A drone's wing ends in a rounded tip cap made of two thin shells, upper and lower, each 1.2 mm thick. The part wanted here closes the cap's open end and gives it a face to be fixed to the wing. That end is a cambered aerofoil, 460 mm in chord and 15 % thick. The wing's last rib presents a flat face with the same outline, broken by a 50 mm hole for the spar, three smaller windows, and notches for the nose rail and six stringers. All these tubes stop short of the face, so nothing passes through. At 3.8 g the air lifts the cap with about 80 N. It is the outermost rib on the aircraft, so its mass slows the roll. 48 a year.

The cap needs a flat glue face and something to keep its two shells at the right distance. A 3 mm plywood rib does both, and 80 N over that face is a trivial load. It is routed from sheet like any flat rib.

The edge follows the inside of the shells with 0.15 mm left for glue. It is drawn to whichever of the rib's faces is smaller, because the cap tapers and a router leaves a square edge.

With no spar or stringers to pass, the outline has no notches, so the shells are supported all along it. It stops at 88 % of the chord, where the section becomes too thin to be useful. Four round windows lighten it, each with about 13 to 15 mm of wood above and below, which keeps a glue band against the wing's last rib. Over that rib's spar hole, which sits higher than the window beside it, the band narrows to just under 3 mm for a short way; the rest of the face carries the 80 N easily.

The part in OpenSCAD (millimetres):

```openscad
// Cap rib.

$fn = 96;

BOND = 0.15;
THICK = 0.15;  // NACA four-digit thickness on a cubic camber line
CAMBER = 0.107;
FOIL_STEPS = 24;
CURVE_STEPS = 8;  // facets between two points of the foil
TIP_ROWS = [[2260, 114, 460], [2310, 134, 441], [2350, 190, 386], [2390, 300, 277]];  // station along the span, leading edge, chord
TIP_WALL = 1.2;
TIP_SEAM = TIP_ROWS[0][0];
RIB_T = 3;
RIB_RIM = 13;
CAP_RIB = TIP_SEAM + RIB_T / 2;
windows = [190, 257, 325, 385];

function product(v, k = 0) = k == len(v) ? 1 : v[k] * product(v, k + 1);

// Leading edge and chord at a station.
function planform(x) =
    let (shares = [for (row = TIP_ROWS)
        product([for (other = TIP_ROWS) if (other != row) (x - other[0]) / (row[0] - other[0])])])
    shares * [for (row = TIP_ROWS) [row[1], row[2]]];

function surface_point(x, run, side) =
    let (
        plan = planform(x),
        chord = plan[1],
        s = run * run,
        half = 5 * THICK * (0.2969 * run - 0.126 * s - 0.3516 * pow(s, 2) + 0.2843 * pow(s, 3) - 0.1036 * pow(s, 4))
    )
    [x, plan[0] + s * chord, (CAMBER * s * (1 - s) * (1 - 0.55 * s) + side * half) * chord];

// A point depth under the upper (1) or lower (-1) face; run goes from 0 at the nose to 1 at the tail.
function skin_point(x, run, side, depth) =
    let (
        here = surface_point(x, run, side),
        across = cross(surface_point(x + 0.1, run, side) - here, surface_point(x, run + 0.00001, side) - here),
        normal = across / norm(across) * side,
        flat = [0, normal[1], normal[2]]
    )
    here - flat * ((depth + abs(normal[0]) * RIB_T / 2) / (flat * flat));

// Upper or lower edge of the rib.
function rib_edge(side) = [
    for (k = [0 : FOIL_STEPS])
        let (
            run = 0.94 * k / FOIL_STEPS,
            a = skin_point(CAP_RIB - 1, run, side, TIP_WALL + BOND),
            b = skin_point(CAP_RIB + 1, run, side, TIP_WALL + BOND),
            point = (a + b) / 2
        )
        [point[1], point[2]]
];

// Tangents of a smooth cubic spline, from point k to the last one.
function tangents(p, last, k, c, d) =
    k == len(p) - 1 ? [last] :
    let (
        w = 1 / (4 - c),
        e = (3 * (p[k + 1] - p[k - 1]) - d) * w,
        rest = tangents(p, last, k + 1, w, e)
    )
    concat([e - w * rest[0]], rest);

// Cubic spline through the points.
function curve(p) =
    let (
        n = len(p) - 1,
        first = (-11 * p[0] + 18 * p[1] - 9 * p[2] + 2 * p[3]) / 6,
        last = (11 * p[n] - 18 * p[n - 1] + 9 * p[n - 2] - 2 * p[n - 3]) / 6,
        m = concat([first], tangents(p, last, 1, 0, first))
    )
    concat([
        for (k = [0 : n - 1], j = [0 : CURVE_STEPS - 1])
            let (t = j / CURVE_STEPS, u = 1 - t)
            p[k] * ((1 + 2 * t) * u * u) + m[k] * (t * u * u)
                + p[k + 1] * (t * t * (3 - 2 * t)) - m[k + 1] * (t * t * u)
    ], [p[n]]);

// Height of an edge at this place along the rib.
function height_at(edge, aft) = [
    for (k = [1 : len(edge) - 1])
        let (a = edge[k - 1], b = edge[k])
        if (b[0] > aft) a[1] + (b[1] - a[1]) * (aft - a[0]) / (b[0] - a[0])
][0];

upper = rib_edge(1);
lower_raw = rib_edge(-1);
lower = [for (k = [0 : FOIL_STEPS]) k == 0 ? upper[0] : lower_raw[k]];

module foil() {
    top = curve(upper);
    bottom = curve(lower);
    polygon(concat(top, [for (k = [len(bottom) - 1 : -1 : 1]) bottom[k]]));
}

// The largest round window at this place along the rib.
module rib_window(aft) {
    top = height_at(upper, aft);
    bottom = height_at(lower, aft);
    translate([aft, round((top + bottom) / 2)])
        circle(d = 5 * floor((top - bottom - 2 * RIB_RIM) / 5));
}

linear_extrude(height = RIB_T, center = true)
    difference() {
        foil();
        for (aft = windows)
            rib_window(aft);
    }
```
